- Needed: 100 a year of a panel that closes the lower right side of the cabin on a one-seat multicopter, beside the pilot's legs and hips.
- Datum: y rearward from the aircraft's middle, z from the ground. The panel is on the right.
- Tapped M5 bosses face outward on the floor rail (z 165) at y -400 and -50, on a diagonal tube at y 117, z 520, and on a post at y 155, z 300 and y 252, z 560.
- A painted side panel, 2.5 mm thick, covers the front upper edge. Its own lower edge runs through y -606, z 281; -555, 280; -516, 317; -320, 376; -236, 491 and -58, 600. This panel must tuck under it without touching.
- A skid strut, a 30 mm tube, leaves the floor rail outward and down at y -455, falling 150 mm for every 120 outward. The panel's lower edge must clear it.
- Black, and it must keep its colour outdoors without paint. Stones and wet grass reach it.
- No body-sized press tools or laminating.

ASA answers the colour requirement: black right through, it stands sunlight unpainted, and a stone chip does not show. It is thermoformed over a one-sided mould to a 2.5 mm wall, then drilled and trimmed.

The outer face lies 3 mm inside the side panel's. With that panel 2.5 mm thick, this alone would leave 0.5 mm free between them. That is too little: a thermoformed sheet this long strays by 1 mm or more, and the upper front edge has no screw within 200 mm, so the two would rub. The strip behind the side panel therefore steps in by 2 mm more, which leaves 2.5 mm free. The step lies about 6 mm outside that panel's edge. From y -609 to -265 the strip's own edge turns inward by 10 mm to stiffen it; near y -125 a tube of the cage passes about 2 mm behind the edge, so the lip stops short of it. Step and lip both face up and forward, so the sheet still lifts off its one-sided mould, at a slant. The upper front edge runs well above the side panel's lower edge, which hides it.

The outline spans y -615 to 312 and z 154 to 639, so it covers all five bosses and most of the floor rail's height. At the skid strut the lower edge rises to z 161: there the sheet's inner face passes 17.5 mm from the strut's axis, which leaves 2.5 mm free. The sheet follows the body's curve lengthwise and twists by about 8 degrees, which stiffens a panel 930 mm long a little between few screws; up and down it is almost straight. Three holes of 7 mm and two slots take the M5 screws, and corners are rounded to 6. Two 18 mm holes lie at z 333.

Heat sets the size of the screw holes. ASA grows about 0.095 mm per metre and degree, and the aluminium cage behind it stays in the shade. Between the farthest two screws, 765 mm apart, that is 2.9 mm when the sun warms the black sheet by 40 degrees. Plain 6 mm holes would give only 1 mm, and the sheet would bulge or crack at its screws. So the hole at y -400 is a slot 11 mm long and the one at y -50 a slot 9 mm long, both 7 mm wide and pointing at the middle of the other three. Slots keep the sheet resting on the bosses, whose faces are only 10 mm across. The other three lie up to 278 mm apart, which takes 1.1 mm, and measure 7 mm, which gives 2 mm. Against the farthest screw the slots then give 4 mm and 3 mm, where 2.9 mm and 1.9 mm are needed. Each screw has a 15 mm washer and a dry locking patch, since liquid threadlocker can crack ASA, and is only lightly tightened.

The model, in build123d:

```python
"""Liner right."""

import math
from bisect import bisect
from functools import cache
from itertools import accumulate
from build123d import *

ARM_Y = 825
FRONT_Z, REAR_Z = 458, 662  # arm axes above the ground
FOLD_X = 460  # joint faces of the arm hinges
ARM_D = 60
STUB_WALL = 6
SOCKET_END = 30
MAIN, POST, BRACE, TUBE_WALL = 35, 30, 25, 2
HOOP_X, FLOOR_X, FLOOR_Z, SKID_X = 112, 205, 165, 325
NOSE_Y, TAIL_Y, END_TUBE = -990, 890, 266  # the two short tubes on which hoops and waist rails end
WAIST_RISE = 52  # waist rails above the arm axes
WAIST_SLOPE = (REAR_Z - FRONT_Z) / (2 * ARM_Y)
waist_z = lambda y: (FRONT_Z + REAR_Z) / 2 + WAIST_RISE + WAIST_SLOPE * y
RAILS = {  # diameter, corners of the left one, bend radii
    "Hoop": (MAIN, [(HOOP_X, NOSE_Y, waist_z(NOSE_Y)), (HOOP_X, -590, 822), (HOOP_X, 264, 1270), (HOOP_X, TAIL_Y, waist_z(TAIL_Y))], [1200, 760]),
    "Waist rail": (MAIN, [(x, y, waist_z(y)) for x, y in ((104, NOSE_Y), (290, 60), (110, TAIL_Y))], [1500]),
    "Floor rail": (MAIN, [(112, -906, 239), (FLOOR_X, -500, FLOOR_Z), (FLOOR_X, 345, FLOOR_Z), (125, 865, 588)], [150, 150]),
    "Skid": (POST, [(SKID_X, 430, POST / 2), (SKID_X, -722, POST / 2), (SKID_X, -822, 170)], [120]),
}
BARS = {  # tubes that run across: diameter, wall, y, z, length
    "Front arm tube": (ARM_D, STUB_WALL, -ARM_Y, FRONT_Z, 2 * (FOLD_X - SOCKET_END)),
    "Rear arm tube": (ARM_D, STUB_WALL, ARM_Y, REAR_Z, 2 * (FOLD_X - SOCKET_END)),
    "Nose tube": (MAIN, TUBE_WALL, NOSE_Y, waist_z(NOSE_Y), END_TUBE),
    "Tail tube": (MAIN, TUBE_WALL, TAIL_Y, waist_z(TAIL_Y), END_TUBE),
}
FRONT_PILLAR_Y = -640
REAR_PILLAR_Y = 340
SIDE_MEMBERS = {  # diameter, and what each end is notched to, at which y of a rail or x of a bar
    "Front post": (POST, ("Floor rail", -ARM_Y), ("Front arm tube", 131)),
    "Rear post": (POST, ("Floor rail", ARM_Y), ("Rear arm tube", 131)),
    "Front riser": (POST, ("Front arm tube", 133), ("Waist rail", -ARM_Y)),
    "Rear riser": (POST, ("Rear arm tube", 124), ("Waist rail", ARM_Y)),
    "Nose diagonal": (BRACE, ("Floor rail", -765), ("Waist rail", -650)),
    "Knee diagonal": (BRACE, ("Floor rail", -200), ("Waist rail", -580)),
    "Hip diagonal": (BRACE, ("Floor rail", -120), ("Waist rail", 195)),
    "Back post": (POST, ("Floor rail", 105), ("Waist rail", 285)),
    "Tail diagonal": (BRACE, ("Floor rail", 500), ("Waist rail", 365)),
    "Front pillar": (POST, ("Waist rail", FRONT_PILLAR_Y), ("Hoop", FRONT_PILLAR_Y)),
    "Rear pillar": (POST, ("Waist rail", REAR_PILLAR_Y), ("Hoop", REAR_PILLAR_Y)),
}
NOTCH_PLAY = 0.5
SKIN = 2.5  # wall of panels and windscreen
CREASE_RISE, CREASE_R = 10, 14  # the flank's crease above the waist rail, and its rounding
FLANK_WIDTH = [(-1300, 140), (-1020, 149), (-825, 166), (-650, 194), (-450, 229), (-200, 273), (-60, 289), (80, 291), (220, 280), (350, 258), (500, 225), (700, 182), (950, 132)]  # y, x at the crease
FLANK_TUCK = [(-1300, 0.08), (-850, 0.04), (-650, -0.005), (-480, -0.025), (-350, 0.025), (-150, 0.095), (80, 0.12), (350, 0.05), (600, 0.04), (950, 0.01)]  # y, slope below it
FLANK_LEAN = [(-1300, 0.15), (-850, 0.17), (-620, 0.2), (-450, 0.33), (-200, 0.6), (100, 0.6), (400, 0.27), (700, 0.12), (950, 0.02)]  # y, slope above it
UNDERLAP = SKIN + 0.5  # black panels and windscreen lie this far inside the red skin
SEAM_Y = -872
TRIM_R = 6
LINER_OUTLINE = [(316, 640), (98, 154), (-422, 154), (-444, 161), (-500, 161), (-615, 200), (-615, 310), (-350, 400), (-265, 505), (-125, 590)]
LINER_HOLE, LINER_HOLES = 18, [(y, 333) for y in (-146, 98)]
LINER_STEP, LINER_LIP = 2, 10  # how much further in the liner lies behind the side panel; height of the lip on its upper front edge
LINER_STRIP = [(-640, 621), (-640, 267), (-602, 275), (-551, 274), (-512, 311), (-316, 370), (-232, 485), (-10, 621)]  # what steps in; it starts 6 outside the side panel's edge
LIP_EDGE = [(-609, 312), (-350, 400), (-265, 505)]
WALL_SHIFT = (1.5, -2.5)  # y, z: moved so, the outlines of step and lip leave a wall of 2.5 to 2.9
LINER_SCREW_HOLE, LINER_SLOTS = 7, (11, 9)  # the floor rail's two are slots, since the sheet grows in the sun; each screw has a washer of 15
BLISTER = (830, 735, 130, 70, 24)  # over the rear arm's root: y, z, their spreads, height
NOSE_TIP = [(150, -1072), (270, -1120), (420, -1186), (520, -1222), (700, -1280)]  # z, y of the prow
NOSE_ROUND, NOSE_FULL, NOSE_EDGE = 190, 2.3, 6  # length and fullness of its rounding in plan; radius of its edges
DECK, HORN, BELLY = (-935, 552, 0.527), (-911, 601, 0.8), (-833, 199, -0.225)  # y, z, slope of the nose's top, of the ridges over the hoops, and of its underside
HORN_FOOT, HORN_TOP = 58, 106  # x where a ridge leaves the deck and where it is at full height
SCREEN_TOP, SCREEN_FOOT, SCREEN_HEM, SCREEN_R = -622, -945, 533, 22  # y of its two ends, z of its lower edge, shoulder
ROOF_RISE, ROOF_CROWN, ROOF_EDGE, ROOF_SKIRT = 27, 6, 134, 1.35  # above the hoops' axes; half width of the top; slope of the skirts
FIXINGS = {  # the screws of each panel's left side: tube, and y on a rail or z on a post
    "Liner": [("Floor rail", -400), ("Floor rail", -50), ("Hip diagonal", 520), ("Back post", 560), ("Back post", 300)],
    "Side panel": [("Waist rail", -140), ("Front post", 370), ("Front post", 280)],
    "Rear cover": [("Waist rail", 500), ("Waist rail", 740), ("Rear post", 606)],
    "Windscreen": [("Hoop", -848), ("Front pillar", 662), ("Front pillar", 606)],  # the last holds the side panel too
    "Nose": [("Hoop", -944), ("Floor rail", -888)],
    "Roof": [("Hoop", -206), ("Hoop", 130), ("Hoop", 385)],
}
HEM_SCREW = (-846, 542)  # y, z: over the front arm a screw and nut join side panel and windscreen


def rod(d, start, way, length):
    return Solid.make_cylinder(d / 2, length, Plane(start, z_dir=way))


def largest(shape):
    return max(shape.solids(), key=lambda solid: solid.volume)


def handed(v, side):
    return Vector(side * v.X, v.Y, v.Z)


def outline(points, radius=0):
    """A face through these corners, all rounded."""
    with BuildSketch(mode=Mode.PRIVATE) as face:
        area = sum(a[0] * b[1] - b[0] * a[1] for a, b in zip(points, [*points[1:], points[0]]))
        Polygon(*(points if area > 0 else points[::-1]), align=None)
        if radius:
            fillet(face.vertices(), radius)
    return face.sketch.face()


def prism(face, plane, start, end):
    return Solid.extrude(plane.offset(start) * face, plane.z_dir * (end - start))


def steps(a, b, count):
    return [a + (b - a) * k / count for k in range(count + 1)]


def through(rows, place):
    """The smooth curve through rows of (place, value)."""
    k = min(max(bisect([row[0] for row in rows], place) - 1, 0), len(rows) - 2)
    slope = lambda i: (lambda a, b: (b[1] - a[1]) / (b[0] - a[0]))(rows[max(i - 1, 0)], rows[min(i + 1, len(rows) - 1)])
    h = rows[k + 1][0] - rows[k][0]
    t = (place - rows[k][0]) / h
    return (1 - t) ** 2 * ((1 + 2 * t) * rows[k][1] + t * h * slope(k)) + t * t * ((3 - 2 * t) * rows[k + 1][1] + (t - 1) * h * slope(k + 1))


def ramp(t, r):
    """Nothing below zero and t above it, with the corner rounded."""
    return (t + math.hypot(t, r)) / 2


def ease(t):
    t = min(max(t, 0), 1)
    return t * t * (3 - 2 * t)


def lofted(surface, us, vs, depth, inward):
    """The solid behind surface(u, v), lofted through the rows us and vs at depth under it."""
    normal = lambda u, v: (surface(u + 1e-3, v) - surface(u - 1e-3, v)).cross(surface(u, v + 1e-3) - surface(u, v - 1e-3)).normalized()
    sink = depth * math.copysign(1, normal(us[len(us) // 2], vs[len(vs) // 2]).dot(Vector(inward)))
    middle = [surface(us[len(us) // 2], v) for v in vs]
    run = [0, *accumulate((b - a).length for a, b in zip(middle, middle[1:]))]
    rows = [Wire([Edge.make_spline([surface(u, v) + normal(u, v) * sink for v in vs], parameters=run)]) for u in us]
    return Solid.extrude(Shell.make_loft(rows).face(), Vector(inward) * (1 + depth / 100))


def flank(y, z):
    """Half the width of the red skin."""
    over = z - waist_z(y) - CREASE_RISE
    return through(FLANK_WIDTH, y) - through(FLANK_TUCK, y) * ramp(-over, CREASE_R) - through(FLANK_LEAN, y) * ramp(over, CREASE_R)


def flank_body(front, rear, overs, depth, swell=lambda y, z: 0):
    surface = lambda y, over: (lambda z: Vector(flank(y, z) + swell(y, z), y, z))(waist_z(y) + CREASE_RISE + over)
    return lofted(surface, steps(front, rear, 18), overs, depth, (-260, 0, 0))


CREASE_ROWS = [-90, -55, -32, -18, -9, 0, 9, 18, 32, 55, 90]


@cache
def side_body(depth):
    return flank_body(-930, 0, [-460, -380, -300, -220, -150, *CREASE_ROWS, 130, 170], depth)


@cache
def liner_body(depth):
    return flank_body(-680, 380, [-560, -470, -380, -300, -220, -150, *CREASE_ROWS], UNDERLAP + depth)


@cache
def cover_body(depth):
    y0, z0, along, up, high = BLISTER
    return flank_body(280, 980, [-220, -170, -130, *CREASE_ROWS, 125, 160, 200, 250, 300], depth, lambda y, z: high * math.exp(-(((y - y0) / along) ** 2) - ((z - z0) / up) ** 2))


def slope_z(line, y):
    return line[1] + line[2] * (y - line[0])


def ridge(x):
    return ease((abs(x) - HORN_FOOT) / (HORN_TOP - HORN_FOOT))


@cache
def prow_body(depth):
    """The nose's wall, from one flank round to the other."""
    def surface(z, t):
        start = through(NOSE_TIP, z) + NOSE_ROUND
        if abs(t) >= 1:
            y = start + (abs(t) - 1) * (SEAM_Y + 90 - start)
            return Vector(math.copysign(flank(y, z), t), y, z)
        a = t * math.pi / 2
        r = (abs(math.sin(a)) ** NOSE_FULL + math.cos(a) ** NOSE_FULL) ** (-1 / NOSE_FULL)
        y = start - NOSE_ROUND * r * math.cos(a)
        return Vector(flank(y, z) * r * math.sin(a), y, z)
    return lofted(surface, steps(160, 720, 20), [-2, -1.75, -1.5, -1.3, -1.14, *steps(-1, 1, 24), 1.14, 1.3, 1.5, 1.75, 2], depth, (0, 600, 0))


@cache
def nose_body(depth):
    top = lambda y, x: Vector(x, y, slope_z(DECK, y) + ridge(x) * ramp(slope_z(HORN, y) - slope_z(DECK, y), 4))
    half = [15, 35, *steps(HORN_FOOT - 6, HORN_TOP + 6, 10), 124, 145, 170, 200]
    deck = lofted(top, steps(-1250, -780, 24), [-x for x in half[::-1]] + half, depth, (0, 0, -700))
    belly = Plane((0, *BELLY[:2]), (1, 0, 0), (0, -BELLY[2], 1)).offset(depth)
    body = largest((prow_body(depth) & deck).split(belly, Keep.TOP).split(Plane.XZ.offset(-SEAM_Y - 30 - depth), Keep.TOP))
    return body.fillet(NOSE_EDGE - depth, [edge for edge in body.edges() if edge.center().Y < SEAM_Y])


@cache
def screen_body(depth):
    """The windscreen: a dished top between the hoops, shoulders, and cheeks that lie inside the red skin."""
    def surface(y, t):
        high = slope_z(HORN, y) - 4.5
        dish = (y - SCREEN_TOP) / (DECK[0] - SCREEN_TOP)
        top = lambda x: high + (1 - ease((abs(x) - HORN_FOOT + 6 + 40 * (1 - dish)) / (HORN_TOP - HORN_FOOT + 12 + 40 * (1 - dish)))) * (5 - 40 * ramp(dish, 0.2))
        cheek = lambda z: flank(y, z) - UNDERLAP - 0.1
        side, t = math.copysign(1, t), abs(t)
        a, b, c = Vector(cheek(high) - SCREEN_R, y, top(cheek(high) - SCREEN_R)), Vector(cheek(high), y, high), Vector(cheek(high - SCREEN_R), y, high - SCREEN_R)
        if t <= 1:
            return Vector(side * a.X * t, y, top(a.X * t))
        if t <= 2:
            return handed(a * (2 - t) ** 2 + b * (2 * (t - 1) * (2 - t)) + c * (t - 1) ** 2, side)
        z = c.Z + (t - 2) * (SCREEN_HEM - 60 - c.Z)
        return Vector(side * (cheek(z) if z > SCREEN_HEM else cheek(SCREEN_HEM) + 0.15 * (SCREEN_HEM - z)), y, z)
    half = [*steps(0.1, 0.9, 8), 0.96, *steps(1.05, 1.95, 6), 2.04, 2.12, 2.25, 2.45, 2.65, 2.82, 3]
    return lofted(surface, steps(SCREEN_FOOT - 25, SCREEN_TOP + 45, 12), [-t for t in half[::-1]] + [0] + half, depth, (0, 0, -500))


def roof_arc():
    return course("Hoop").edges().filter_by(GeomType.CIRCLE).sort_by(Axis.Y)[-1]


@cache
def roof_body(depth):
    arc = roof_arc()

    def surface(y, x):
        r = arc.radius + ROOF_RISE + ROOF_CROWN * (1 - (x / 125) ** 2) - ROOF_SKIRT * ramp(abs(x) - ROOF_EDGE, 10)
        return Vector(x, y, arc.arc_center.Z + math.sqrt(r * r - (y - arc.arc_center.Y) ** 2))
    half = [25, 65, 95, 112, *steps(ROOF_EDGE - 12, ROOF_EDGE + 12, 6), 156, 172, 195, 225]
    return lofted(surface, steps(-290, 515, 14), [-x for x in half[::-1]] + half, depth, (0, 0, -400))


PANELS = {"Liner": (liner_body, SKIN), "Side panel": (side_body, SKIN), "Rear cover": (cover_body, SKIN), "Windscreen": (screen_body, SKIN), "Nose": (nose_body, SKIN), "Roof": (roof_body, SKIN)}


@cache
def fixings(panel):
    """Each screw of a panel's left side: its tube, the point on the tube's axis, the way out, and how far it is to the panel."""
    body, wall = PANELS[panel]
    found = []
    for host, station in FIXINGS[panel]:
        centre = node(host, station)[0]
        _, inner, _ = body(wall).shell().distance_to_with_closest_points(centre)
        found.append((host, centre, (inner - centre).normalized(), (inner - centre).length))
    return found


@cache
def hem_screw():
    """The point on the left side panel, the way out, and how thick the two sheets are there."""
    near = Vector(flank(*HEM_SCREW) + 2, *HEM_SCREW)
    _, point, _ = side_body(0).shell().distance_to_with_closest_points(near)
    return point, (near - point).normalized(), screen_body(SKIN).shell().distance_to(point)


def screw_holes(panel):
    """Point outside, and way in, of each clearance hole."""
    mine = [(centre + way * reach, way) for _, centre, way, reach in fixings(panel) + (fixings("Windscreen")[-1:] if panel == "Side panel" else [])]
    if panel in ("Side panel", "Windscreen"):
        point, way, grip = hem_screw()
        mine.append((point - way * grip, way))
    sides = (1, -1) if panel in ("Windscreen", "Nose", "Roof") else (1,)
    return [(handed(point + way * 8, side), handed(-way, side)) for side in sides for point, way in mine]


def liner_face():
    return blank(outline(LINER_OUTLINE, TRIM_R), {LINER_HOLE: LINER_HOLES}).face()


@cache
def make_liner_left():
    """Behind the side panel the sheet steps in, and its upper front edge turns inward. Forming rounds the step's corners."""
    moved = lambda points, k: [(y + k * WALL_SHIFT[0], z + k * WALL_SHIFT[1]) for y, z in points]
    keep = prism(liner_face(), Plane.YZ, 150, 320)
    strip, riser = (prism(outline(moved(LINER_STRIP, k), TRIM_R), Plane.YZ, 140, 330) for k in (0, 1))
    lip = prism(outline(moved(LIP_EDGE, 1) + moved(LIP_EDGE, -4)[::-1]), Plane.YZ, 140, 330)
    holes = screw_holes("Liner")
    middle = sum((start for start, _ in holes[2:]), Vector(0, 0, 0)) / 3
    with BuildPart() as liner:
        add(liner_body(0) & keep)
        add(strip - liner_body(LINER_STEP), mode=Mode.SUBTRACT)
        add(liner_body(SKIN) - riser, mode=Mode.SUBTRACT)
        add(liner_body(LINER_STEP + SKIN) - lip, mode=Mode.SUBTRACT)
        add(liner_body(LINER_STEP + LINER_LIP), mode=Mode.SUBTRACT)
        add([rod(LINER_SCREW_HOLE, start, inward, 12) for start, inward in holes[2:]], mode=Mode.SUBTRACT)
        for (start, inward), length in zip(holes, LINER_SLOTS):  # they point at the middle of the other three
            aim = middle - start
            with BuildSketch(Plane(start, aim - inward * aim.dot(inward), inward)):
                SlotOverall(length, LINER_SCREW_HOLE)
            extrude(amount=12, mode=Mode.SUBTRACT)
    return largest(liner.part)


@cache
def course(rail):
    """A rail's centre line: straights and arcs."""
    corners, edges = [Vector(p) for p in RAILS[rail][1]], []
    start = corners[0]
    for a, b, c, radius in zip(corners, corners[1:], corners[2:], RAILS[rail][2]):
        u, v = (b - a).normalized(), (c - b).normalized()
        reach = radius * math.tan(math.radians(u.get_angle(v)) / 2)
        edges += [Edge.make_line(start, b - u * reach), Edge.make_tangent_arc(b - u * reach, u, b + v * reach)]
        start = b + v * reach
    return Wire([*edges, Edge.make_line(start, corners[-1])])


@cache
def node(host, station):
    """Point, direction, diameter and hole saw of a tube: at y on a rail, at x on a bar, at z on a side member."""
    if host in BARS:
        d, _, y, z, _ = BARS[host]
        return Vector(station, y, z), Vector(1, 0, 0), d, d
    if host in SIDE_MEMBERS:
        d, a, b = SIDE_MEMBERS[host][0], *(node(*end)[0] for end in SIDE_MEMBERS[host][1:])
        return a + (b - a) * ((station - a.Z) / (b.Z - a.Z)), (b - a).normalized(), d, d
    edge = next(e for e in course(host).edges() if ((e @ 0).Y - station) * ((e @ 1).Y - station) <= 1e-6)
    low, high = (0, 1) if (edge @ 0).Y < (edge @ 1).Y else (1, 0)
    for _ in range(30):
        low, high = (low, (low + high) / 2) if (edge @ ((low + high) / 2)).Y > station else ((low + high) / 2, high)
    d = RAILS[host][0]
    return edge @ low, edge % low, d, d + NOTCH_PLAY * (edge.geom_type != GeomType.LINE)


def blank(face, holes):
    """A flat blank; holes by their diameter."""
    with BuildSketch(mode=Mode.PRIVATE) as flat:
        add(face)
        for d, points in holes.items():
            with Locations(*points):
                Circle(d / 2, mode=Mode.SUBTRACT)
    return flat.sketch


result = mirror(make_liner_left(), Plane.YZ)
```
